The turning camera head of a greenhouse robot stands on this part, which is welded to the top of a 30 mm square steel tube inside the robot's tower. The neck's axis is 35 mm in front of the tube's axis; four M3 screws on a 52.5 mm circle, at 45 degrees, come up from below into the neck through spacers in the tower's plastic roof, which lies directly on top, and a bundle of cables rises 15 mm to the left of the neck's axis, seen from the front. Somebody may push the head sideways with 100 N at 155 mm above the part, and 60 a year are needed.

The neck stands ahead of its tube, so the part is a short cantilever. A flat plate of S235 does it: laser-cut, welded to the tube and powder-coated.

A push on the head makes 100 x 0.155 = 15.5 N m. Counting only the 30 mm strip over the tube, 6 mm plate has 30 x 6² / 6 = 180 mm³ and sees 86 MPa, well under the steel's 235. At 4 mm it would be 194 MPa, with little left for the weld. That is for a push from the front or the back. One from the side twists the strip instead: 15,500 / (0.29 x 30 x 6²) = 49 MPa of shear, where S235 yields at about 136.

The plate is 72 mm wide and about 75 mm long, and it reaches from the tube's back to 25 mm past the neck's axis. The rear screws come up just beside and in front of the tube, where a key still reaches their heads. These clear the tube's front corners by only 2 mm, so the weld is left off those two corners. Their holes are 3.6 mm, which gives the neck a little play to line up with the roof. A 25 mm hole passes the cables.

CAD program (build123d, mm):

```python
"""Spine top. z = 0 on its underside, where the tube is welded on; the front is toward -y.
The origin lies behind the part: the neck's axis is at y = -364 and the tube's at y = -329, both at x = 0."""

import math
from collections import namedtuple
from build123d import *

SKIN = 3  # the tower's back wall, behind the tube
TOWER_REAR = -310
NECK_Y = -364
SPINE_TOP_T = 6
DRUM_D = 76
Size = namedtuple("Size", "d unit pitch spigot hub seat pcd screw screws length out_pcd out_screw plate motor stack overhang gap_d gap rotor room brake")
SMALL = Size(d=46, unit=17, pitch=28, spigot=34, hub=30, seat=5, pcd=41, screw=2.5, screws=4, length=25, out_pcd=23.5, out_screw=3, plate=5,
             motor=40, stack=8, overhang=3.6, gap_d=25.5, gap=0.4, rotor=17, room=42, brake=39)
LARGE = Size(d=62, unit=31, pitch=43.2, spigot=48, hub=44, seat=8, pcd=56, screw=3, screws=6, length=40, out_pcd=34, out_screw=4, plate=6,
             motor=50, stack=14, overhang=4, gap_d=35, gap=0.6, rotor=26, room=57, brake=48)
ADD, CUT = Mode.ADD, Mode.SUBTRACT
CLEAR = {2: 2.4, 2.5: 2.9, 3: 3.4, 4: 4.5, 5: 5.5, 6: 6.6, 8: 9}
RIVET_NUT_HEAD = 1
DOWN = (0, 0, -1)
FRONT = Plane.XZ  # sketch in x, z; extrudes along -y


def sin(a): return math.sin(math.radians(a))


def cos(a): return math.cos(math.radians(a))


def circle_of(d, n, start=0): return [(d / 2 * cos(start + 360 * k / n), d / 2 * sin(start + 360 * k / n)) for k in range(n)]


def outline(points):
    """A closed sketch through (u, v) or (u, v, corner radius)."""
    with BuildSketch() as sketch:
        Polygon(*[p[:2] for p in points], align=None)
        for p in points:
            if len(p) > 2 and p[2]:
                fillet(sketch.vertices().sort_by_distance((*p[:2], 0))[0], p[2])
    return sketch.sketch


def panel(u0, u1, v0, v1, r=0):
    return outline([(u0, v0, r), (u1, v0, r), (u1, v1, r), (u0, v1, r)])


def discs(d, at=((0, 0),)):
    with BuildSketch() as sketch:
        with Locations(*at):
            Circle(d / 2)
    return sketch.sketch


def pad(sketch, start, end, plane=Plane.XY, mode=ADD):
    """Extrudes a sketch between two levels of a plane."""
    return extrude(plane.offset(start) * sketch, amount=end - start, dir=plane.z_dir, mode=mode)


def block(x0, x1, y0, y1, z0, z1, r=0, mode=ADD): pad(panel(x0, x1, y0, y1, r), z0, z1, mode=mode)


def rod(d, start, end, at=((0, 0),), plane=Plane.XY, mode=ADD): pad(discs(d, at), start, end, plane, mode)


def spin(section, mode=ADD): revolve(FRONT * outline(section), Axis.Z, mode=mode)


def through(d, at, along, depth, **more): return dict(at=tuple(at), along=tuple(along), d=d, depth=depth, blind=False, **more)


def drill(holes):
    """Cuts a table of holes. Threads are plain, at their major diameter."""
    cutters = []
    for h in holes:
        r, deep = h.get("ream", h["d"]) / 2, h["depth"]
        wide, step = (h["tap"] / 2, h["tap_depth"]) if "tap" in h else (h["counterbore"][0] / 2, h["counterbore"][1]) if "counterbore" in h else (r, deep)
        mouth = [(h["countersink"] / 2, 0), (wide, h["countersink"] / 2 - wide)] if "countersink" in h else [(wide, 0)]
        section = [(0, 0), *mouth, (wide, step), *([(r, step), (r, deep)] if step < deep else []), (0, deep + 0.6 * r * h["blind"])]
        with BuildPart() as cutter:
            spin(section)
        cutters.append(Plane(h["at"], z_dir=h["along"]) * cutter.part)
    add(cutters, mode=CUT)


def drum_d(size): return DRUM_D if size is LARGE else 58


def drum_pcd(size): return (drum_d(size) + size.d + 1) / 2


def drum_screws(size): return circle_of(drum_pcd(size), 4, 45)


SPINE_BACK = TOWER_REAR - SKIN - RIVET_NUT_HEAD


def spine_top_holes(): return [through(CLEAR[3] + 0.2, (x, NECK_Y + y, SPINE_TOP_T), DOWN, SPINE_TOP_T) for x, y in drum_screws(SMALL)]


with BuildPart() as part:
    block(-36, 36, NECK_Y - 25, SPINE_BACK - 0.4, 0, SPINE_TOP_T, 4)
    rod(25, 0, SPINE_TOP_T, [(-9, NECK_Y)], mode=CUT)
    drill(spine_top_holes())

result = part.part
```
